We need 50 a year of the piece that links a lifting motor's horn to the end of a cross bar in a jointed inspection robot. Measure from the joint axis, along toward the bar.

The horn has an 8 mm pilot, 4 mm high, and eight M2.5 threads on a 22 mm circle; the threads are 2.5 mm deep and no screw may go further. The horn is already fitted when this piece slides on. Another motor's case stands 5 mm outside the horn's face, and 2 mm screw heads must pass under it.

The bar's end lies in the same plane as the horn's face. It is 8 mm thick and centred at 76.25 mm, with M4 threads at ±13 mm across and 3 mm dowels at ±6.5 mm.

The motor gives 10.6 N m and the joint swings ±100°. A fixed block begins 24 mm beyond the axis and reaches 19 mm to each side of it. The air is damp.

Horn and bar end share one plane, so a flat plate is enough. It is laser-cut from 6061-T6, which needs no bend here, and left bright.

Thickness follows from the horn. A 5 mm screw through 2.5 mm of plate uses the full 2.5 mm of thread and goes no deeper. With the 2 mm heads the stack is 4.5 mm, which passes under the neighbouring case with 0.5 mm to spare.

The width is 36 mm. At 100° the plate's edge reaches 18 / cos 10° + 19 × tan 10° = 21.6 mm beyond the axis, short of the block at 24. In-plane bending by 10.6 N m is only about 20 MPa over the full width.

An open 8.4 mm slot lets the plate slide over the pilot. Two of the seven horn holes are reamed to 3 mm for shoulder screws. Friction holds about 7 N m; beyond that their 2.97 mm shanks carry the torque, with about 0.03 mm of play. The root runs 6 mm past the M4 holes' centres, to leave metal round them.

The model, in build123d:

```python
"""Pitch arm."""

import math
from build123d import *

LINK = 125  # this joint's axis to the next joint's
CLEAR = {2: 2.2, 2.5: 2.9, 3: 3.4, 4: 4.3}
DOWEL_SLIP = 3.1
SHEET = 2.5
SERVO_TAIL = 44.75
HORN_PCD = 22
PILOT_D = 8
FITTED_HOLE = 3
YOKE_H = 36
YOKE_JOINT = SERVO_TAIL  # the next joint's axis to the bar's far face
YOKE_DEPTH = LINK - YOKE_JOINT  # this joint's axis to that face
BAR_T = 8
BAR_END_HOLES = (-13, 13)
BAR_END_DOWELS = (-6.5, 6.5)
ARM_L = YOKE_DEPTH + 2
SLOT_W = PILOT_D + 0.4
EAR_H, EAR_TIP, EAR_R = 48, 14, 5
POSTS = [(-19, -8), (19, -8), (0, 41)]  # across the arm, along it toward the bar
HIGH = (Align.CENTER, Align.CENTER, Align.MAX)


def ring(count, pcd, start=0):
    """Points on a pitch circle."""
    turns = [math.radians(start + 360 * k / count) for k in range(count)]
    return [(pcd / 2 * math.cos(t), pcd / 2 * math.sin(t)) for t in turns]


HORN_BOLTS = ring(8, HORN_PCD, -45)[:7]  # as (across, along); the slot, which opens toward -x, lies over the eighth
FITTED_BOLTS = HORN_BOLTS[1::4]  # opposite each other, across the slot
PLAIN_BOLTS = [at for at in HORN_BOLTS if at not in FITTED_BOLTS]


def facing(point, way):
    """A place at the point whose z axis points that way."""
    return Location(Plane(origin=point, z_dir=way))


def drill(points, way, d, depth, mode=Mode.SUBTRACT):
    """Holes that enter at the points, in a face that looks that way; with Mode.ADD, bosses under that face."""
    with Locations(*[facing(p, way) for p in points]):
        Cylinder(d / 2, depth, align=HIGH, mode=mode)


def level(spots, z):
    return [(x, y, z) for x, y in spots]


def yoke_arm(length, ears=False, horn=True, holes=()):
    """An arm as cut: the joint's axis at the origin, its root toward +x. Holes are (along, across, diameter)."""
    half, ear = YOKE_H / 2, EAR_H / 2
    with BuildSketch() as arm:
        if ears:
            Polygon((-EAR_TIP, -ear), (0, -ear), (half, -half), (length, -half), (length, half), (half, half), (0, ear), (-EAR_TIP, ear), align=None)
            fillet(arm.vertices().filter_by(lambda v: v.X < length - 1), EAR_R)
            with Locations(*[(along, across) for across, along in POSTS]):
                Circle(CLEAR[3] / 2, mode=Mode.SUBTRACT)
        else:
            Circle(half)
            Rectangle(length, YOKE_H, align=(Align.MIN, Align.CENTER))
        if horn:
            with Locations((-half, 0)):
                SlotCenterToCenter(YOKE_H, SLOT_W, mode=Mode.SUBTRACT)
            fillet(arm.vertices().filter_by(lambda v: v.X < -1 and abs(v.Y) < SLOT_W), 1.5)
            with Locations(*[(along, across) for across, along in PLAIN_BOLTS]):
                Circle(CLEAR[2.5] / 2, mode=Mode.SUBTRACT)
        for along, across, d in holes:
            with Locations((along, across)):
                Circle(d / 2, mode=Mode.SUBTRACT)
    return arm.sketch


ARM_FITTED = [(along, across) for across, along in FITTED_BOLTS]
ARM_DOWELS = [(YOKE_DEPTH - BAR_T / 2, z) for z in BAR_END_DOWELS]


def axle_arm_outline(holes=(), **kind):
    """A flat arm whose root is screwed to the end of a bar."""
    with BuildSketch() as arm:
        add(yoke_arm(ARM_L, holes=[*holes, *[(YOKE_DEPTH - BAR_T / 2, z, CLEAR[4]) for z in BAR_END_HOLES]], **kind))
        fillet(arm.vertices().group_by(Axis.X)[-1], 2)
    return arm.sketch


def axle_arm(**kind):
    with BuildPart() as part:
        extrude(axle_arm_outline(**kind), SHEET)
        drill(level(ARM_DOWELS, SHEET), (0, 0, 1), DOWEL_SLIP, SHEET)
    return part.part


with BuildPart() as part:
    add(axle_arm())
    drill(level(ARM_FITTED, SHEET), (0, 0, 1), FITTED_HOLE, SHEET)

result = part.part
```
